A fan module's faceplate has a tail that steps inward to enter an open-topped tray. This part fills the step across the top, so that the module slides in its bay with a flush outside.

Measured from the face of the faceplate's grille sheet, which lies behind a 1.2 mm front plate (y), the module's centreline (x) and its underside (z):
- The tail is 90 mm wide with its top at z 40, and starts at y 19. It has M3 threads at x ±21, y 23.
- The module's outside is 92 mm wide and 41 mm high; nothing may stand above it.
- The tray's walls are cut down to z 37.65 from y 19 to 30.15.
- The fans behind start at y 33 and also reach z 41.
- Load: sliding contact, and air pressure below 600 Pa.
- It must conduct to the faceplate. Yearly need: 50,000.

The step is 1 mm high, so 1 mm sheet fills it exactly. Zinc-plated DC01 steel conducts to the faceplate, and a progressive die suits the quantity.

The strap is 11 mm deep, from y 19 to 30, which stops it 3 mm short of the fans. At each end it folds down 3.2 mm over the tail's sides. The two legs locate it across the module and fill the cut-outs in the tray's walls, with 0.15 mm left below them so that the strap rests on the tail and not on the wall edges.

Two M3 screws hold it. Their heads must lie flush, and a 90 degree countersink 5.6 mm wide would go deeper than the sheet. At 120 degrees it is 0.66 mm deep and leaves a rim of metal under the head. The inside bend radius is 0.8 mm, close to the sheet's thickness.

The model, in OpenSCAD:

```openscad
// Front strap.

$fn = 96;

W = 92;
H = 41;
T = 1;    // sheet
R = 0.8;  // inside radius of all its bends
BEND = T + R;
SEAM = 19;  // front edge of tray and front strap
STRAP_END = 30;
STRAP_LEG = 3.2;
M3_CLEAR = 3.3;
SINK_D = 5.6;
SINK_CONE = 120;
TOP_SCREW_X = 21;
TOP_SCREW_Y = 23;

EPS = 0.01;

function arc(center, radius, from, to) = [
    for (i = [0 : $fn / 4])
        let (a = from + (to - from) * i / ($fn / 4))
            center + radius * [cos(a), sin(a)]
];

// Profile standing on the ends of the strap's legs, with its two top corners rounded.
module bent_profile(width, height, radius) {
    x = width / 2 - radius;
    y = height - radius;

    polygon(concat(
        [[-width / 2, 0], [width / 2, 0]],
        arc([x, y], radius, 0, 90),
        arc([-x, y], radius, 90, 180)
    ));
}

// Countersunk screw hole, going down from z = 0 through the sheet.
module csk_hole() {
    sink_depth = SINK_D / 2 / tan(SINK_CONE / 2);

    translate([0, 0, -T - EPS])
        cylinder(h = T + 2 * EPS, d = M3_CLEAR);
    translate([0, 0, -sink_depth])
        cylinder(h = sink_depth + EPS, r1 = 0, r2 = SINK_D / 2 + EPS * tan(SINK_CONE / 2));
}

STRAP_SEATS = [for (s = [-1, 1]) [s * TOP_SCREW_X, TOP_SCREW_Y]];

module strap() {
    difference() {
        translate([0, STRAP_END, H - STRAP_LEG])
            rotate([90, 0, 0])
                linear_extrude(height = STRAP_END - SEAM)
                    difference() {
                        bent_profile(W, STRAP_LEG, BEND);
                        translate([0, -EPS])
                            bent_profile(W - 2 * T, STRAP_LEG - T + EPS, R);
                    }
        for (p = STRAP_SEATS)
            translate([p[0], p[1], H])
                csk_hole();
    }
}

strap();
```
